- Carries a gearmotor in line with a robot's wheel axle, and passes its turning reaction of 22 N m to the frame.
- Datum: the gearbox's output face, positive toward the wheel.
- Gearbox: a 40 mm spigot 3 long, and four M5 threads on a 52 circle at 45°.
- Frame side: the wheel's bearing housing presents a flat flange at 57, with a 61.95 spigot standing 3 back from it. Six M6 screws on an 82 circle, the first at 30°, come from the motor's side and have 10 mm heads.
- A coupling of 44 mm diameter turns between 14 and 52. Its two M4 clamp screws, at 21 and 45, are tightened from above once everything is together. They lie 14 to one side, with their heads seated 7 above the axis.
- Gearbox and axle must line up, as the coupling has no play.
- 20 a year, dry rooms.

Alignment decides the process. Turned from 6061-T6, the 40 mm register for the gearbox and the 62 mm register for the housing are cut in one chucking, so they share an axis.

The piece is a cup 57 mm long. Its 8 mm floor takes the gearbox screws. The barrel is 70 outside and 62 inside, which leaves 9 mm round the coupling. The flange is 96 across and 6 thick; its screw heads stand 1 mm clear of the barrel.

Two windows, each 10 mm long, are milled across the top over the clamp screws. They start 22 mm above the axis, so a key drops straight onto each head. What remains there is about 152 mm of 4 mm wall. Even counted as an open strip it sees 3 x 22,000 / (152 x 4²) = 27 MPa of shear at peak torque, far below the 139 at which the alloy yields in shear (0.58 x its 240 in tension). The flange stays whole, 1 mm beyond the outer window.

The part in build123d (millimetres):

```python
"""Motor mount."""

import math
from build123d import *

CLEAR = {3: 3.4, 4: 4.5, 5: 5.5, 6: 6.6, 8: 9.0}
CHAMFER = 0.5
AXLE_X = 199
AXLE_STUB_L = 20
HOUSING_D = 62
FLANGE_D, FLANGE_CIRCLE, HOUSING_FLANGE_T, MOUNT_FLANGE_T = 96, 82, 8, 6
GEARBOX_X = 167
GEARBOX_SPIGOT = 40
GEARBOX_CIRCLE = 52
COUPLING_L = 38
CLAMP_W = 14
COUPLING_X = AXLE_X + AXLE_STUB_L - COUPLING_L
CLAMPS_X = (COUPLING_X + CLAMP_W / 2, COUPLING_X + COUPLING_L - CLAMP_W / 2)  # each screw under a window of the motor mount
MOUNT_D, MOUNT_WALL, MOUNT_PORT_W, MOUNT_PORT_FLOOR = 70, 8, 10, 22
SIDE_X = 232
HOUSING_X = SIDE_X - HOUSING_FLANGE_T


def polar(radius, angle):
    return radius * math.cos(math.radians(angle)), radius * math.sin(math.radians(angle))


def circle_of(diameter, count, first=0):
    return [polar(diameter / 2, first + 360 * k / count) for k in range(count)]


def half_section(outside, inside=(), edge=CHAMFER):
    """The section of a turned piece on z = 0: steps of (diameter, up to z), outside corners chamfered."""
    def stairs(steps):
        return [(d / 2, z) for (d, top), low in zip(steps, [0] + [top for _, top in steps]) for z in (low, top)]

    points = stairs(outside) + stairs(inside or [(0, outside[-1][1])])[::-1]
    corners = []
    for a, b, c in zip(points[-1:] + points, points, points[1:] + points[:1]):
        back, on = Vector(a) - Vector(b), Vector(c) - Vector(b)
        size = min(edge, 0.45 * back.length, 0.45 * on.length)
        if size and b[0] and on.cross(back).Z > 0:
            corners += [Vector(b) + way.normalized() * size for way in (back, on)]
        else:
            corners.append(Vector(b))
    with BuildSketch(Plane.XZ) as section:
        Polygon(*corners, align=None)
    return section.sketch


FLANGE_SCREWS = circle_of(FLANGE_CIRCLE, 6, 30)
MOUNT_L = HOUSING_X - GEARBOX_X
GEARBOX_SCREWS = circle_of(GEARBOX_CIRCLE, 4, 45)

with BuildPart() as mount:
    revolve(half_section([(MOUNT_D, MOUNT_L - MOUNT_FLANGE_T), (FLANGE_D, MOUNT_L)], [(GEARBOX_SPIGOT, MOUNT_WALL), (HOUSING_D, MOUNT_L)]), Axis.Z)
    with Locations(*FLANGE_SCREWS):
        Hole(CLEAR[6] / 2)
    with Locations(*GEARBOX_SCREWS):
        Hole(CLEAR[5] / 2)
    with Locations(*((0, MOUNT_PORT_FLOOR + MOUNT_D / 2, x - GEARBOX_X) for x in CLAMPS_X)):  # for the coupling's clamp screws and their key
        Box(MOUNT_D, MOUNT_D, MOUNT_PORT_W, mode=Mode.SUBTRACT)

result = mount.part
```
